In a gas analyser's detector, a stack of thin discs at up to -1 kV sits inside an earthed metal housing. This part centres the stack and insulates it.

Depths run backward from the earthed plate that closes the housing.

- Housing bore: 18.7 mm in diameter, with its floor at 10 mm.
- Stack: a contact plate with its front at 6.5 mm, then a glass plate and a ring, all 15.5 mm across. A 15.6 mm wave washer on the floor pushes them forward with 10 N. Pass that force to the closing plate.
- The contact plate has a tongue 1.6 mm wide, which runs out sideways to a lead 11.5 mm off axis.
- It also has a vane that stands forward, within 5.6 mm of the axis. Keep 1 mm from the vane.
- The part goes in from the front, after the stack.
- Vacuum, with bakes at 200 °C.
- 1,000 needed yearly.

A plain spacer would carry the spring's force but leave the discs' edges facing earthed metal. I use a stepped alumina sleeve, which supports, centres and insulates at once.

Its rear bore is 15.8 mm and takes the 15.5 mm discs. At 6.5 mm depth it steps down to 14 mm, and this shoulder bears on the contact plate. The wall beside the discs is 1.3 mm of alumina. From the shoulder to the earthed closing plate the surface path is 6.5 mm, and the vane has 1.4 mm of clearance.

The sleeve is 9.7 mm long and ends 0.3 mm short of the housing's floor. The spring therefore holds it against the closing plate.

A 2 mm slot, open at the rear end, slips over the tongue as the sleeve goes in. Every feature runs along the axis, so the part can be pressed in one direction and fired. It needs no grinding: 1% variation on 18.4 mm is 0.18 mm, and the bore allows 0.3 mm.

CAD program (build123d, mm):

```python
"""Plate holder. Alumina sleeve that centres the channel plate's stack and walls it off from the housing and its screws.

z runs forward; the closing plate's rear face lies at EXIT_Z = 13.4, so a depth is 13.4 - z.
"""

from build123d import *

SENSOR_L = 117
PIN_R = 11.5
PINS = {"RFA": 30, "RFB": 60, "TP": 120, "FOCUS": 150, "HV": 210, "FIL-": 240, "FIL+": 300, "ANODE": 330}
SPACER_H = 1.5
ELECTRODE_T = 0.8
APERTURE_T = 2
HUB_D = 18.4
HOLDER_BORE = 14
HOLDER_LIFT = 0.3
CAGE_H = 12
ROD_L = 80
ROD_GAP = 1.5
MCP_T = 0.6
MCP_DROP = 7
CONTACT_RING_T = 1.5
CONTACT_T = 0.5
TONGUE_W = 1.6
WAVE_H = 0.9
WAVE_SEAT_D = 15.8
CAGE_Z = SENSOR_L - CAGE_H
ANODE_Z = CAGE_Z - ELECTRODE_T
FOCUS_Z = ANODE_Z - SPACER_H - ELECTRODE_T
SOURCE_Z = FOCUS_Z - SPACER_H - APERTURE_T
ROD_Z = SOURCE_Z - ROD_GAP - ROD_L / 2
EXIT_Z = ROD_Z - ROD_L / 2 - ROD_GAP - APERTURE_T
CONTACT_Z = EXIT_Z - MCP_DROP
WAVE_Z = CONTACT_Z - MCP_T - CONTACT_RING_T - WAVE_H
CUT = Mode.SUBTRACT
STANDING = (Align.CENTER, Align.CENTER, Align.MIN)


def shaft(d, z0, z1, mode=Mode.ADD):
    with Locations((0, 0, min(z0, z1))):
        Cylinder(d / 2, abs(z1 - z0), align=STANDING, mode=mode)


def bore(d, z0, z1):
    shaft(d, z0, z1, CUT)


with BuildPart() as holder:
    shaft(HUB_D, WAVE_Z + HOLDER_LIFT, EXIT_Z)
    bore(HOLDER_BORE, WAVE_Z, EXIT_Z)
    with BuildSketch(), Locations(Rot(0, 0, PINS["HV"])):
        Circle(WAVE_SEAT_D / 2)
        Rectangle(PIN_R, TONGUE_W + 0.4, align=(Align.MIN, Align.CENTER))
    extrude(amount=CONTACT_Z + CONTACT_T, mode=CUT)

result = holder.part
```
